Please design the removable cover over the electronics at the rear of a robot joint; 15,000 a year.

The joint's axis is z, and z = 0 is the height of the side port's axis; the port points along +x. The housing is Ø116 mm with a 4 mm wall, and its rim is cut on a slope: 35.5 mm up at the axis, rising 22° towards +x. A flat rubber gasket, 1 mm thick, lies on it, with an eye round each screw. Four M3 threads, parallel to the axis, lie in bosses inside the wall that reach up to the rim, at radius 50 mm and 45°, 135°, 225° and 315°, with spot faces 1 mm below the rim; they are 6 to 7 mm deep.

Under the cover, a bar to which wires are tied stands up to z = 58.2 mm on the −y side, within 25 mm of the axis, with wires beside it to about 60 mm. The motor's wires on the +y side reach nearly as high. A block on the −x side stands up to 53.7 mm, from 20 to 34 mm out.

People work beside the arm and will knock against it. Dust and splashed water must stay out, and fitters open it for repairs.

The cover is a shell that people touch, so I mould it in ASA, which is tough and keeps its colour. The wall is 2.4 mm.

The outside is drawn in over five sections to a crown of radius 43 mm that slopes only gently. It clears the parts inside and leaves no square crown edge to hit.

The foot stands 0.8 mm above the rim, measured along the axis. Square to the slope that is 0.74 mm, so the gasket is squeezed by a quarter. A bead 1.2 mm proud and 3 mm high stiffens the edge.

Because the rim slopes, the screw seats lie at two heights: 59.5 mm on the high side and 49 mm at the back. Each sits in a notch that runs out through the crown's edge, so the driver goes in straight. Hollow pillars under the seats carry the screw force to the gasket. Notches lean 3° and pillars 1°, to leave the mould.

People will knock against the edges of the bead and of the notches, and sharp ones could hurt them, so I round them by 0.5 mm. The mould parts on the bead's side, between its two rounds. The corners at a notch's floor have a radius of 0.3 mm, which clears the screw's head.

Left solid between screw hole and outside, the pillars would be 5 to 6 mm thick there against a wall of 2.4 mm, and the skin would sink. So from 2.4 mm under the seat downwards the hole is drawn out towards the wall into a slot of its own width, which ends 2.4 mm from the outside. The pillar's walls beside the slot are 1.5 to 2.2 mm thick, and the gasket closes its foot.

The model, in FreeCAD:

```python
"""Large cap."""

from math import atan, cos, degrees, radians, sin, tan
import FreeCAD as App
import Part
from FreeCAD import Vector

CLEARANCE = {2: 2.4, 2.5: 2.9, 3: 3.4, 4: 4.5}
HEAD = {2: 3.8, 2.5: 4.5, 3: 5.5, 4: 7}  # ISO 4762
R = 58
GASKET_GAP = 0.8
BEAD, BEAD_H = 1.2, 3
CAP_ROUND, NOTCH_CORNER = 0.5, 0.3  # outer edges of bead and notches; corners at a notch's floor, clear of the screw's head
RIM_Z, RIM_SLOPE = 35.5, 22
# cap sections above the bead: radius, height at the back, height on the port side
CAP_ROWS = [(57.2, 28, 62), (56, 41, 64.5), (53.5, 50, 66.5), (49, 55.5, 68), (43, 58.5, 68.5)]
CAP_WALL, COUNT, CAP_SCREW_R = 2.4, 4, 50
CAP_SCREWS, CAP_SEATS = ((3, 16), (3, 35)), (59.5, 49)
CAP_ANGLES = [180 / COUNT + k * 360 / COUNT for k in range(COUNT)]
UP = Vector(0, 0, 1)


def polar(r, angle):
    return r * cos(radians(angle)), r * sin(radians(angle))


def radial_slot(z, inner, outer, width, angle, height, taper):
    """Round-ended bar that runs outward from the radius inner to the radius outer, and narrows upward by the taper."""
    foot = width / 2
    top = foot - height * tan(radians(taper))
    profile = Part.makePolygon([
        Vector(-foot, inner, 0), Vector(foot, inner, 0),
        Vector(top, inner, height), Vector(-top, inner, height), Vector(-foot, inner, 0),
    ])
    middle = Part.Face(profile).extrude(Vector(0, outer - inner, 0))
    end = Part.makeCone(foot, top, height, Vector(0, 0, 0), UP, 180)
    outer_end = end.translated(Vector(0, outer, 0))
    inner_end = end.rotated(Vector(0, 0, 0), UP, 180).translated(Vector(0, inner, 0))
    bar = middle.multiFuse([outer_end, inner_end]).removeSplitter()
    return bar.rotated(Vector(0, 0, 0), UP, angle - 90).translated(Vector(0, 0, z))


def sloping_disc(r, z, slope):
    """Where a sloping plane cuts a cylinder of radius r."""
    outline = Part.Wire([Part.Ellipse(Vector(0, 0, 0), r / cos(radians(slope)), r).toShape()])
    outline.Placement = App.Placement(Vector(0, 0, z), App.Rotation(Vector(0, 1, 0), -slope))
    return outline


def rim_height(x):
    return RIM_Z + x * tan(radians(RIM_SLOPE))


def cap_screws():
    """x, y, seat and screw: the short ones on the port side, the long ones at the back."""
    spots = [polar(CAP_SCREW_R, a) for a in CAP_ANGLES]
    return [(x, y, CAP_SEATS[x < 0], CAP_SCREWS[x < 0]) for x, y in spots]


def cap_loft(wall=0):
    foot = RIM_Z + GASKET_GAP
    rows = [sloping_disc(R - wall, foot - wall / 4, RIM_SLOPE)]
    for k, (r, back, front) in enumerate(CAP_ROWS):
        lean = radians((3, 12, 35, 60, 80)[k])
        rows.append(sloping_disc(r - wall * cos(lean), (back + front) / 2 - wall * sin(lean), degrees(atan((front - back) / 2 / r))))
    return Part.makeLoft(rows, True, False, False, 8)


def cap_bead():
    """The bead round the foot, drawn as a full disc."""
    bead = Part.Face(sloping_disc(R + BEAD, RIM_Z + GASKET_GAP, RIM_SLOPE)).extrude(Vector(0, 0, BEAD_H))
    rims = [e for e in bead.Edges if len(e.Vertexes) == 1]
    return bead.makeFillet(CAP_ROUND, rims)


def screw_notch(angle, seat, d):
    """What is taken away over a screw seat."""
    notch = radial_slot(seat, CAP_SCREW_R, R, HEAD[d] + 1, angle, 15, -3)
    floor_edges = [e for e in notch.Edges if e.CenterOfMass.z < seat + 0.1]
    return notch.makeFillet(NOTCH_CORNER, floor_edges)


def cap_outside():
    outside = cap_loft()
    for angle, (*_, seat, (d, _)) in zip(CAP_ANGLES, cap_screws()):  # each screw sits in a notch that runs out through the crown's edge
        outside = outside.cut(screw_notch(angle, seat, d))
    skin = max((f for f in outside.Faces if isinstance(f.Surface, Part.BSplineSurface)), key=lambda f: f.Area)
    rim = skin.OuterWire
    openings = [e for w in skin.Wires if not w.isSame(rim) for e in w.Edges]
    outside = outside.makeFillet(CAP_ROUND, openings)  # the notches are the only openings in the skin
    return outside.fuse(cap_bead()).removeSplitter()


def screw_pillar(angle, foot, seat, d):
    """A pillar with the slot that cores it from the screw hole outward; the cap's hollow ends the slot at the skin."""
    depth = seat - CAP_WALL - foot
    pillar = radial_slot(foot, CAP_SCREW_R, R, CLEARANCE[d] + 3.4, angle, R, -1)
    core = radial_slot(foot, CAP_SCREW_R, R, CLEARANCE[d] + 2 * depth * tan(radians(0.6)), angle, depth, 0.6)
    return pillar.cut(core)


def cap_room():
    """The hollow of the cap, less the screw pillars, with the screw holes."""
    room = cap_loft(CAP_WALL)
    for angle, (x, y, seat, (d, _)) in zip(CAP_ANGLES, cap_screws()):
        foot = rim_height(x) - 5
        room = room.cut(screw_pillar(angle, foot, seat, d))
        room = room.cut(radial_slot(seat - CAP_WALL, CAP_SCREW_R, R, HEAD[d] + 4.2, angle, 18, -3))
        hole = Part.makeCone(CLEARANCE[d] / 2 + (seat - foot) * tan(radians(0.6)), CLEARANCE[d] / 2, seat - foot, Vector(x, y, foot))
        room = room.fuse(hole).removeSplitter()
    return room


cap = cap_outside().cut(cap_room()).removeSplitter()

result = cap
Part.show(result)
```
